A small locket turns on three tubes in line, and this is the outer one, fixed to the back half at each end of the hinge. Measure x along the hinge axis from the middle of the hinge.

- The centre tube, 1.4 mm outside, belongs to the lid and ends at x = 2.35. It turns beside this part with 0.05 mm of end clearance, and this part keeps the lid from sliding.
- The seat is a brass cradle of 0.75 mm radius about the axis, joined by hard solder.
- The body is an oval of 32 x 25 mm; the axis runs parallel to its long side, 0.2 mm inside the outline at its middle. The hinge should blend into that curve and not catch on clothing, and end within x = 7.5.
- A 0.7 mm brass pin runs through all three tubes. It must not walk out, and nothing may stand proud of the end.
- 20,000 a year.

Drawn brass tube of 1.4 mm fits the cradle with 0.05 mm for solder and continues the line of the centre tube. The bore is 0.72 mm, reamed in line with the others after soldering, and leaves a wall of 0.34 mm.

The inner end is square, since it is the lid's end stop. The outer end is cut at 60° from square: the tube is 4.4 mm long on the side toward the body and about 2 mm on the outside, so it slopes down to about 0.3 mm from the outline instead of ending in a square step.

To hold the pin without a head, a flat-ended drill widens the bore to 0.95 mm from x = 4.75 mm outward. This is done before the outer end is cut to its slope, so that the drill enters square. A broach would not do, since its taper would open the running bore as well. The pin's end is spread into that space and dressed to the slope. The wall there is still 0.22 mm, and the brass pin spreads without stretching it as a harder one would.

The model, in FreeCAD:

```python
"""Outer knuckle. The origin is on the hinge axis at the inner end, which is x = 2.4 mm from the middle of the hinge; +Y points to the body."""

import FreeCAD as App
import Part
from FreeCAD import Vector
from math import cos, radians, sin, tan

TUBE_D = 1.4
CENTRE_L, OUTER_L, KNUCKLE_SLOPE = 4.7, 4.4, 60
HINGE_GAP = 0.05  # end clearance to the centre tube; set with shims while soldering
BORE = 0.72
SHANK_L, RIVET_D = 9.5, 0.95  # past its shank the pin is spread into the widened ends of the bore, and dressed flush
OUTER_X = CENTRE_L / 2 + HINGE_GAP
OUTER_MID_L = OUTER_L - TUBE_D / 2 * tan(radians(KNUCKLE_SLOPE))  # along the axis
AXIS = Vector(1, 0, 0)


def slope(x):
    """The plane to which an end of the hinge is dressed; it crosses the axis at x and faces outward."""
    outward = Vector(cos(radians(KNUCKLE_SLOPE)) * x / abs(x), -sin(radians(KNUCKLE_SLOPE)), 0)
    return App.Placement(Vector(x, 0, 0), App.Rotation(Vector(0, 0, 1), outward))


rivet = Part.makeCylinder(RIVET_D / 2, OUTER_L, Vector(SHANK_L / 2 - OUTER_X, 0, 0), AXIS)
waste = Part.makeBox(2 * OUTER_L, 2 * OUTER_L, OUTER_L, Vector(-OUTER_L, -OUTER_L, 0))
waste.Placement = slope(OUTER_MID_L)

tube = Part.makeCylinder(TUBE_D / 2, OUTER_L + TUBE_D, Vector(0, 0, 0), AXIS)
bore = Part.makeCylinder(BORE / 2, OUTER_L + TUBE_D, Vector(0, 0, 0), AXIS)
knuckle = tube.cut(bore).cut(rivet).cut(waste)

result = knuckle
Part.show(result)
```
